A camera drone's rotor has two blades that swing on their own pivots, so that they fold. This one belongs to the rotors that turn clockwise, seen from above.
- Pivot: 5.3 mm from the rotor's axis, on a shoulder screw 3 mm in diameter and 4.6 long under a head 4.6 across. The blade must swing freely on it and rest on the motor's flat top.
- The hull comes within 67.9 mm of the rotor's axis. The arm's roof lies 1.5 mm below the motor's top.
- Each blade lifts 0.45 N at 8,500 rpm in hover and 0.8 N at 11,500 rpm.
- The shop fills no broad wall thinner than 0.95 mm. Only a short edge may run out thinner.
- Used outdoors in dry air up to 40 °C, and replaced by the owner after a knock.
- Four a drone: 240,000 a year.

A twisted blade in these numbers, cheap enough to replace, means moulding. ABS is light and tough enough for knocks.

The blade reaches 59 mm from its pivot, so its tip runs at 64.4 mm and passes the hull with 3.5 mm to spare. The blade is widest, 16 mm in plan, near mid-length. The pitch falls from 23° near the root to 13° at the tip, because the tip moves faster through the air.

Measured along the pivot, thickness falls from 2.4 mm at the hub to 1.1 at the tip, as pull and bending both fall outward. The section is cambered, with a round nose. The shop's 0.95 mm limit would leave a blunt trailing edge, so the last 0.9 mm is bevelled down to 0.3. But the blade slopes: with 0.95 mm along the pivot, the wall just ahead of the bevel would be only 0.84 to 0.90 mm square to its faces, with a strip up to 3 mm wide under the limit. So the thickness along the pivot is at least 1.1 mm everywhere ahead of the bevel, the tip included: at the steepest place, 28°, that leaves 1.1 × cos 28° = 0.97 mm.

The hub is 7.2 mm across and 6 high, with a bore of 3.2 mm. A counterbore leaves 4.4 mm under the screw's head. The 4.6 mm shoulder then gives 0.2 mm of play, and tightening the screw can't clamp the blade.

The model, in build123d:

```python
"""Propeller blade B, the mirror image of blade A. The origin lies on the blade's pivot, at the motor's top."""

import math
from build123d import *

DRAFT = 1
PLAY = 0.1
BLADE_HUB_D = 7.2
BLADE_HUB_H = 6
BLADE = [(2.4, 1.9, -1.9, 3.3, 20, 2.4), (6, 3, -3.5, 3.4, 22, 2), (12, 5.5, -6.6, 3.2, 23, 1.55), (20, 7.3, -8.7, 3.3, 20, 1.4), (29, 7.3, -8.8, 3.6, 19, 1.3),
         (39, 6.2, -7.7, 4.2, 17, 1.25), (48, 4.8, -6.4, 4.9, 15, 1.15), (54.5, 3.3, -5, 5.4, 14, 1.1), (59, 1.2, -3.4, 5.8, 13, 1.1)]
FOIL, CAMBER = [(0, 0, 0), (0.12, 0.6, 0.5), (0.33, 1, 0.97), (0.66, 0.55, 0.8), (1, 0, 0)], 0.035
BLADE_WALL, BLADE_BEVEL, BLADE_EDGE = 1.1, 0.9, 0.3  # the least wall along z: 0.97 square to the steepest slope, as ABS fills none under 0.95. The trailing edge runs out in a short bevel
SHOULDER_D = 3
SHOULDER_L = 4.6
SCREW_HEAD_D = 4.6


def lean(height, angle=DRAFT):
    return abs(height) * math.tan(math.radians(angle))


def peg(at, d, z0, z1, draft=DRAFT, on=Plane.XY):
    """A round that has this diameter at z0 and narrows toward z1 by the draft."""
    foot = Plane(on.from_local_coords((*at, z0)), x_dir=on.x_dir, z_dir=on.z_dir * math.copysign(1, z1 - z0))
    return Solid.make_cone(d / 2, d / 2 - lean(z1 - z0, draft), abs(z1 - z0), foot) if draft else Solid.make_cylinder(d / 2, abs(z1 - z0), foot)


def camber_line(row):
    """The middle of a blade section: the nose's tip, each point of FOIL, and the trailing edge."""
    x, lead, trail, z, pitch, _ = row
    first, last, slope = lead - BLADE_WALL / 2, trail + BLADE_BEVEL, math.tan(math.radians(pitch))
    places = [(lead, 0), *((first + s * (last - first), arch) for s, _, arch in FOIL), (trail, 0)]
    return [Vector(x, y, z + (y - (lead + trail) / 2) * slope + (first - last) * CAMBER * arch) for y, arch in places]


def aerofoil(row):
    nose, *middle, tail = camber_line(row)
    halves = [Vector(0, 0, BLADE_WALL + share * (row[5] - BLADE_WALL)) / 2 for _, share, _ in FOIL]
    back, face = ([p + half * way for p, half in zip(middle, halves)] for way in (1, -1))
    skins = [Edge.make_spline(points, parameters=[s for s, _, _ in FOIL]) for points in (back, face)]
    bevel = Wire.make_polygon([back[-1], *(tail + Vector(0, 0, way * BLADE_EDGE / 2) for way in (1, -1)), face[-1]], close=False)
    return Wire([skins[0], *bevel.edges(), skins[1], Edge.make_three_point_arc(face[0], nose, back[0])])


def make_propeller_blade_a():
    """Turns anticlockwise, seen from above."""
    with BuildPart() as blade:
        add(Solid.make_loft([aerofoil(row) for row in BLADE]))
        add([peg((0, 0), BLADE_HUB_D, BLADE[0][3], end) for end in (0, BLADE_HUB_H)])
        with Locations((0, 0, BLADE_HUB_H)):
            CounterBoreHole(SHOULDER_D / 2 + PLAY, SCREW_HEAD_D / 2 + PLAY, BLADE_HUB_H - SHOULDER_L + 2 * PLAY)
    return blade.part


part = make_propeller_blade_a()
plane = Plane.XZ

with BuildPart() as other:
    add(part.mirror(plane))

result = other.part
```
